Behind the house of a 9 m workboat the starboard side carries on upward as an outer bulwark. Distances are in mm aft from the stem, heights from the keel. It stands on the side plating at 1,048 high, from 3,400 to the raked transom, which ends it at 8,718 there and at 8,795 at the top. Its inner face at that foot is 1,086 from the centreline at 3,400, 1,174 at 5,600 and 1,020 at the transom; the surface's straight lines rake 35 degrees aft. The house side meets it on a line from 3,968 at 1,505 high to 3,770 at 1,213, then in a curve to 3,530 at 1,078 and on to 3,400 at 1,062. A cap fixes the top: 1,505 high as far as 5,340, 1,335 from 5,740. Both plates are 25 mm polypropylene. A cleat's 20 kN enters along 300 mm. Six a year.

Since the surface's straight lines are all parallel, it unrolls flat. I cut it on the CNC router from 25 mm polypropylene, as a laser would melt and taper an edge so thick, and bend it hot over a form. One plate covers the whole run of about 5.4 m, with no butt seam along it.

The same thickness as house side and topside lets the faces run through. Where the cleat pulls, the plate sees 20,000 / (300 x 25) = 2.7 MPa.

The long seams need grooves that can be filled with weld. The lower edge is bevelled 22.5 degrees on its outside, to pair with a like bevel on the side plating. The edge against the house side is bevelled 30 degrees, but on the inside, so the line seen from outboard stays sharp. Both keep a 3 mm root face, which locates the plates while they are tacked.

The part in build123d (millimetres):

```python
"""Starboard bulwark."""

import math
from copy import deepcopy
from functools import cache
from typing import NamedTuple
from build123d import *

PLATE = 25  # shell, house, deck and frames
ROOT = 0.02  # fit-up gap of a weld; where two square edges meet at a corner, the extruder fills the vee between them
ROOT_FACE, BEVEL_RUN_OUT, BEVEL_LAND = 3, 15, 1
BEVEL_PITCH = 80
KNUCKLE_BEVEL = 22.5
WING_BEVEL = 30
WING_HEEL = 0.41  # a share of the knuckle
FAR = 12000  # beyond the boat
LAND = 30  # straight between two rolls
KNUCKLE = 1048  # top of the fender, where the sides begin to lean in
SHOULDER, SHOULDER_ANGLE = (640, 1500, KNUCKLE), 20
SIDE_FORE = [(8990, 6.8)]
SIDE_AFT = [(8030, 15.9), (22970, 4.7), (38580, 4.7)]
HOUSE_RAKE, HOUSE_SWEEP = 35, 1.75  # of the upper side's straight lines
UPPER_FORE = [(4320, 14.5)]
UPPER_AFT = [(5630, 18.7), (14280, 6.1), (28090, 5.3)]
MIDSHIP = 5300
DEADRISE = 14.5
FOREFOOT = 2800
BOTTOM_FORE = [(FOREFOOT, 2.2, (2900, 10)), (1560, 1.86, (1700, 9)), (1000, 1.78, (750, 17)), (595, 1.65, (940, 28.4))]
BOTTOM_AFT = [(19800, 4.9)]
CHINE, STRAKE_ANGLE, STRAKE_SWEEP = (1173, MIDSHIP, 371), 64, 1.35  # the strake is one band from the transom to the stem, where it tapers out
STRAKE_FORE = [(12800, 6.2), (6000, 7.1), (5100, 5.9), (6500, 13.2)]
STRAKE_AFT = [(23700, 6.7)]
STEM_HEAD, FRONT_RAKE = (0, 108, KNUCKLE), 19
FRONT = [(1600, 27.5)]
NOSE_RADIUS, NOSE_Z = 260, 2020
NOSE_ROLLS = {"front": (1790, 46), "side": (1900, 30)}  # the height on the crease where each plate's roll begins, and its degrees
STERN, TRANSOM_RAKE = 8795, 15
ROOF = 2175
EAVES = ROOF - 12  # the roof is let in between the house sides
BULWARK_HIGH, BULWARK_LOW = 1505, 1335
STEP_FROM = 5340
STEP_TO = 5740
WING_TIP = (3968, BULWARK_HIGH)
WING_FOOT = [(3770, 1213), (3668, 1123), (3530, 1078), (3400, 1062)]
X, Y, Z = Vector(1, 0, 0), Vector(0, 1, 0), Vector(0, 0, 1)


def tan(degrees):
    return math.tan(math.radians(degrees))


def unit(degrees):
    return math.cos(math.radians(degrees)), math.sin(math.radians(degrees))


def level(z):
    return Plane.XY.offset(z)


def facing(at, normal, x_dir=(1, 0, 0)):
    return Plane(at, x_dir=x_dir, z_dir=normal).location


def block(x0, x1, y0, y1, z0, z1):
    return Solid.make_box(x1 - x0, y1 - y0, z1 - z0, Plane((x0, y0, z0)))


def transom_y(z):
    return STERN - (BULWARK_LOW - z) * tan(TRANSOM_RAKE)


TRANSOM = Plane((0, transom_y(0), 0), x_dir=(-1, 0, 0), z_dir=(0, 1, -tan(TRANSOM_RAKE)))
HEADING = Vector(*unit(90 - SHOULDER_ANGLE))
UPRIGHT = Vector(0, 0, 1)
RAKED = Vector(0, tan(HOUSE_RAKE), 1)
ATHWART = Vector(1, 0, tan(DEADRISE))
BILGE = Vector(1, 0, tan(STRAKE_ANGLE))


class Roll(NamedTuple):
    """A plane that rolls away: its outward normal, a start, the way of its straight lines, its (radius, degrees), and the way that it goes."""

    out: Vector
    start: Vector
    ruling: Vector
    turns: list
    way: Vector


def roll_section(roll):
    """x the way that it goes, y out."""
    run = roll.out.cross(roll.ruling).normalized()
    run *= math.copysign(1, run.dot(roll.way))
    return Plane(roll.start, x_dir=run, z_dir=run.cross(roll.out))


def roll_end(roll):
    """The plane that a roll of one turn ends on."""
    section, (radius, angle) = roll_section(roll), roll.turns[0]
    cos, sin = unit(angle)
    return Plane(section.from_local_coords((LAND + radius * sin, radius * (cos - 1))), z_dir=section.x_dir * sin + section.y_dir * cos)


def rolled(roll):
    """All that lies inside a roll."""
    with BuildPart() as room:
        with BuildSketch(roll_section(roll)):
            with BuildLine():
                edge = Line((-FAR, 0), (LAND, 0))
                for k, (radius, angle) in enumerate(roll.turns, 1):
                    edge = JernArc(edge @ 1, edge % 1, radius, -angle)
                    edge = Line(edge @ 1, edge @ 1 + (edge % 1) * (LAND if k < len(roll.turns) else FAR))
                Polyline(edge @ 1, ((edge @ 1).X, -2 * FAR), (-FAR, -2 * FAR), (-FAR, 0))
            make_face()
        extrude(amount=FAR, both=True)
    return room.part


def bottom_rolls():
    """The forward ones, each on the plane that the one before ends on, and then the after one."""
    aft = Roll(Vector(tan(DEADRISE), 0, -1), (0, MIDSHIP, PLATE), ATHWART, BOTTOM_AFT, Y)
    plane, rolls = Plane(aft.start, z_dir=aft.out), []
    for y, sweep, turn in BOTTOM_FORE:
        start, further = (Axis((x, y + x * sweep, 0), Z).intersect(plane) for x in (0, 1))
        rolls.append(Roll(plane.z_dir, start, (further - start).normalized(), [turn], -Y))
        plane = roll_end(rolls[-1])
    return [*rolls, aft]


def roll_pair(start, fore_ruling, fore, aft_ruling, aft, out):
    return [Roll(out, start, fore_ruling, fore, -Y), Roll(out, start, aft_ruling, aft, Y)]


SURFACES = {
    "side": roll_pair(SHOULDER, UPRIGHT, SIDE_FORE, UPRIGHT, SIDE_AFT, HEADING.cross(UPRIGHT)),
    "upper": roll_pair(SHOULDER, RAKED - HEADING * HOUSE_SWEEP, UPPER_FORE, RAKED, UPPER_AFT, HEADING.cross(RAKED)),
    "strake": roll_pair(CHINE, BILGE + Y * STRAKE_SWEEP, STRAKE_FORE, BILGE, STRAKE_AFT, Vector(tan(STRAKE_ANGLE), 0, -1)),
    "bottom": bottom_rolls(),
}
FRONT_ROLL = Roll(Vector(0, -1, tan(FRONT_RAKE)), STEM_HEAD, X, FRONT, Y)
NOSE_FLATS = {"front": roll_end(FRONT_ROLL), "side": Plane(SHOULDER, z_dir=HEADING.cross(RAKED))}


def on_crease(z, inside=0):
    """Where the flats of house front and side would meet at a height, or the point so far inside both."""
    front, side = (flat.offset(-inside) for flat in NOSE_FLATS.values())
    return front.intersect(side).intersect(level(z))


def nose_roll(plate, way):
    out, (z, angle) = NOSE_FLATS[plate].z_dir, NOSE_ROLLS[plate]
    touch = on_crease(NOSE_Z, NOSE_RADIUS) + out * NOSE_RADIUS
    roll = Roll(out, touch, (touch - on_crease(z)).normalized(), [(NOSE_RADIUS, angle)], way)
    return roll._replace(start=touch - roll_section(roll).x_dir * LAND)


NOSE = {"front": [FRONT_ROLL, nose_roll("front", X)], "upper": [nose_roll("side", -Y)]}


def trimmed(room, rolls):
    for roll in rolls:
        room = (room & rolled(roll)).solid()
    return room


def within(surface, z0, z1):
    *fore, aft = SURFACES[surface]
    joint = aft.start[1]
    room = trimmed(block(0, 1300, 0, joint, z0, z1), fore) + trimmed(block(0, 1300, joint, FAR, z0, z1), [aft])
    return room.solid().split(TRANSOM, Keep.BOTTOM)


UPPER = trimmed(within("upper", KNUCKLE, EAVES), NOSE["front"] + NOSE["upper"])


def on_rolls(face, rolls):
    return min(abs(face.normal_at().dot(roll.ruling)) for roll in rolls) < 1e-6


def skin(room, surface):
    """The faces of a room that lie on one surface."""
    return Shell([f for f in room.faces() if f.normal_at().X > 0.05 and on_rolls(f, SURFACES[surface] + NOSE.get(surface, []))])


GAPS = {"side": (1, 0, 0), "upper": (1, 0, 0.7), "strake": (1.2, 0, -0.6), "bottom": (0.6, 0, -1), "front": (0, -0.5, 1.2)}


def plating(faces, surface, thickness=PLATE):
    """Plate laid on the lines, with square edges."""
    return Solid.thicken(deepcopy(Shell(faces.faces())).moved(Pos(Vector(GAPS[surface]) * ROOT)), thickness)


class Bevel(NamedTuple):
    """A flank of a weld groove. It rises at its angle from the toe, a curve on the plane, and the plate lies to the toe's left."""

    plane: Plane
    toe: Edge
    angle: float
    rise: float


def bevel(seam, up, into, angle, out, down, spare, side=1):
    """The toe lies so far out from and down from the points of the seam. into is the way to the plate, and spare how far the seam strays upward."""
    up, into, *seam = (Vector(side * v.X, v.Y, v.Z) for v in (up, into, *seam))
    out, down = out + BEVEL_LAND / 2, down + BEVEL_LAND / 2 * tan(angle)  # it starts clear of the plate
    plane = Plane(sum(seam, Vector()) / len(seam) - up * down, z_dir=up)
    way = 1 if (seam[-1] - seam[0]).cross(into).dot(up) > 0 else -1
    line = Edge.make_spline([(p.X, p.Y) for p in map(plane.to_local_coords, seam[::way])])
    toe = [line @ t + (line % t).cross(UPRIGHT) * out for t in shares(0, 1)]
    return Bevel(plane, Edge.make_spline([toe[0] - (line % 0) * BEVEL_RUN_OUT, *toe, toe[-1] + (line % 1) * BEVEL_RUN_OUT]), angle, down + spare)


def shares(start, end, steps=40):
    return [start + (end - start) * k / steps for k in range(steps + 1)]


def edge_bevel(line, start, end, way, angle, spare, side):
    """On the outside of a plate's upper (way 1) or lower edge, over a share of its line, from forward."""
    seam = [line @ (t if (line @ 0).Y < (line @ 1).Y else 1 - t) for t in shares(start, end)]
    run = (seam[-1] - seam[0]).normalized()
    return bevel(seam, (UPRIGHT - run * run.Z).normalized() * way, Vector(-1, 0, 0), angle, PLATE, (PLATE - ROOT_FACE) * tan(angle), spare, side)


def bevelled(blank, bevels, pitch=BEVEL_PITCH):
    with BuildPart() as plate:
        add(blank)
        for plane, toe, angle, rise in bevels:
            with BuildSketch(*(plane.location * facing(toe @ t, toe % t, UPRIGHT.cross(toe % t)) for t in shares(0, 1, max(40, round(toe.length / pitch))))):
                Polygon((-BEVEL_LAND, 0), (0, 0), (rise / tan(angle), rise), (-BEVEL_LAND, rise), align=None)
            loft(mode=Mode.SUBTRACT)
    return plate.part


def pierce(room, start, way):
    """Where a line from inside leaves the room, and the normal there."""
    return max(room.find_intersection_points(Axis(start, way)), key=lambda hit: hit[0].dot(Vector(way)))


UPPER_FOOT = Wire([e for e in skin(UPPER, "upper").edges() if e.bounding_box().max.Z < KNUCKLE + 1])


def prism(shape):
    """A side view, run right across the boat."""
    with BuildPart() as bar:
        with BuildSketch(Plane.YZ):
            add(shape)
        extrude(amount=1400, both=True)
    return bar.part


def wing_edge(shift=0):
    """The house side's aft end: from the wing's tip down to the fender."""
    tip, start, middle, end, heel = [(y + shift, z - shift) for y, z in (WING_TIP, *WING_FOOT)]
    return [Line(tip, start), ThreePointArc(start, middle, end), Polyline(end, heel, (heel[0], KNUCKLE - 50))]


def wing_bevel(into, side):
    """On the inside, so that the outside keeps its sharp line; house side and bulwark are welded together on the bench"""
    edge = Wire([*wing_edge()[:2], Line(*WING_FOOT[-2:])])
    seam, normals = zip(*(pierce(UPPER, (1, p.X, p.Y), X) for p in (edge @ t for t in shares(0, 1))))
    return bevel(seam, -sum(normals, Vector()).normalized(), into, 90 - WING_BEVEL, 0, PLATE - ROOT_FACE, 2.5, side)


def bulwark_bevels(side):
    return [edge_bevel(UPPER_FOOT, WING_HEEL - 0.01, 1, -1, KNUCKLE_BEVEL, 1, side), wing_bevel(Y, side)]


SHEER = [(STEP_FROM, BULWARK_HIGH), (STEP_TO, BULWARK_LOW), (STERN + 100, BULWARK_LOW)]


def bulwark_plate():
    with BuildSketch() as view:
        with BuildLine():
            edge = wing_edge(ROOT)
            Polyline(edge[-1] @ 1, (MIDSHIP - 200, KNUCKLE - 50), (MIDSHIP - 100, KNUCKLE + 0.1), (SHEER[-1][0], KNUCKLE + 1.7), *SHEER[::-1], edge[0] @ 0)
        make_face()
    return plating(skin(UPPER, "upper") & prism(view.sketch), "upper")


@cache
def make_port_bulwark():
    return bevelled(bulwark_plate(), bulwark_bevels(1))


part = make_port_bulwark()

result = part.mirror(Plane.YZ)
```
